A robot cleaner's bumper rests on the body from above and slides 4 mm rearward. We need the strip underneath that stops it lifting off, ends its stroke both ways and closes the gap to the chassis.

Datum: disc centre on the floor, front at -x, bumper shown fully forward. The bumper offers four 5.6 mm bosses, ending at z = 19.5, for 2.6 tapping screws (heads 5 across, 2.2 high). They lie at radius 146.3, 36 and 80 degrees either side of the front. The bumper's wall ends at the same height, from radius 149 to 151.5. The chassis has an upright step at radius 131.5, and above the strip a ledge out to radius 143, z = 20.1 to 22. Each side of the ledge has a notch from x = -80 to -70, running outward from y = 114.7. From x = -7.5 rearward the chassis's rim fills the strip's path.

Stay above z = 11. The strip takes the end of a blow from 1.7 kg at 0.27 m/s. Quantity: 100,000 a year.

Holding down, stopping and closing the gap can all be done by one ABS moulding, a curved channel open at the top with walls about 1.8 mm thick.

Its inner wall stands at radius 136, under the ledge with 0.6 mm of play, so the bumper can't be lifted off. That wall is 4.5 mm from the chassis step and stays clear of it through the 4 mm stroke. The stroke ends instead on two upright tabs, 6 mm long, in the 10 mm notches: 10 - 6 = 4 mm. Each tab has 0.6 mm of side play inward.

The underside slopes up from z = 12.8 inside to 15.8 outside, so that a rug edge slides under. At each screw a solid lug meets the boss. A 5.4 mm pocket sinks the head and leaves 1.8 mm of plastic under it. The pockets open downward, so they need no slide.

The channel's outer wall ends at radius 145.6 and the bumper's wall starts at 149, so a plain channel would leave a 3.4 mm slot between the lugs, leading up into the bumper. The top of the outer wall therefore has a flange, z = 17.7 to 19.5, that runs out to radius 150.6. It overlaps the bumper's edge by 1.6 mm, takes in the lugs, which reach 150.5, and stays 0.9 mm inside the bumper's face. Nothing lies under it, so it needs no slide either.

The part in OpenSCAD (millimetres):

```openscad
// Bumper trim.
// Black strip under the bumper. It hooks under the chassis's ledge, and its two tabs run in notches there.

$fn = 96;
RING_FN = 720;
eps = 0.01;

DRAFT = 1.0;
DEEP_DRAFT = 0.6;
SIDES = [-1, 1];
CLEAR = 2.9;
HEAD_ROOM = 5.6;
SHELL_Z = 22.0;
BUMPER_Z = 19.5;
UNDER_Z = 11.0;
TRIM_IN_R = 136.0;
TRIM_R = 145.5;
TRIM_Z = 15.8;
TRIM_X = -12.0;
TRIM_SCREW_R = 146.3;
TRIM_ANGLES = [36, 80];
TRIM_LUG_Z = 17.7;
TRIM_FLANGE_R = 150.6;  // the flange closes the slot under the bumper's wall, and takes in the lugs
TAB_X = -80.0;
TAB_L = 6.0;
TAB_Y = 115.3;

r0 = TRIM_IN_R;
r1 = TRIM_R;
top = BUMPER_Z;

function slope(height, draft = DRAFT) = height * tan(draft);

// Children at each screw, with x pointing outwards.
module at_screws() {
    for (a = TRIM_ANGLES, s = SIDES)
        rotate([0, 0, s * (180 - a)])
            translate([TRIM_SCREW_R, 0, 0])
                children();
}

module ring() {
    rotate_extrude($fn = RING_FN)
        polygon([
            [r0 + 0.1, TRIM_Z - 3],
            [r1, TRIM_Z],
            [r1 + 0.1, TRIM_LUG_Z],
            [TRIM_FLANGE_R - 0.05, TRIM_LUG_Z],
            [TRIM_FLANGE_R, top],
            [r1 - 1.7, top],
            [r1 - 1.8, TRIM_Z + 1.4],
            [r0 + 1.9, TRIM_Z - 0.5],
            [r0 + 1.8, top],
            [r0, top]
        ]);
}

// The front part of the ring, with drafted ends.
module strip() {
    intersection() {
        ring();
        rotate([90, 0, 0])
            linear_extrude(height = 320, center = true)
                polygon([
                    [-160, UNDER_Z],
                    [TRIM_X - slope(top - UNDER_Z), UNDER_Z],
                    [TRIM_X + slope(eps), top + eps],
                    [-160, top + eps]
                ]);
    }
}

// A round post, hanging from the top and narrowing to its tip.
module lug() {
    h = top - (TRIM_Z - 0.4);
    translate([0, 0, top])
        mirror([0, 0, 1])
            cylinder(h = h, d1 = 8.2 + 2 * slope(h), d2 = 8.2);
}

// Room for the screw's head, open outwards and below.
module head_slot() {
    h = TRIM_LUG_Z - UNDER_Z;
    hull()
        for (x = [0, 0.04 * TRIM_SCREW_R])
            translate([x, 0, TRIM_LUG_Z])
                mirror([0, 0, 1])
                    cylinder(h = h, r1 = HEAD_ROOM / 2 - slope(h), r2 = HEAD_ROOM / 2);
}

module screw_hole() {
    translate([0, 0, TRIM_LUG_Z - eps])
        cylinder(h = top - TRIM_LUG_Z + 2 * eps, d = CLEAR);
}

// An upright tab on the +y side, narrowing upwards.
module tab() {
    size = [TAB_L + 0.1, 3.45];
    z0 = TRIM_Z - 0.5;
    h = SHELL_Z + 1.5 - z0;
    inset = 2 * slope(h, DEEP_DRAFT);
    translate([TAB_X + TAB_L / 2, TAB_Y - 0.05 + size[1] / 2, z0])
        linear_extrude(height = h, scale = [1 - inset / size[0], 1 - inset / size[1]])
            square(size, center = true);
}

module bumper_trim() {
    difference() {
        union() {
            strip();
            at_screws() lug();
        }
        at_screws() {
            head_slot();
            screw_hole();
        }
    }
    tab();
    mirror([0, 1, 0]) tab();
}

bumper_trim();
```
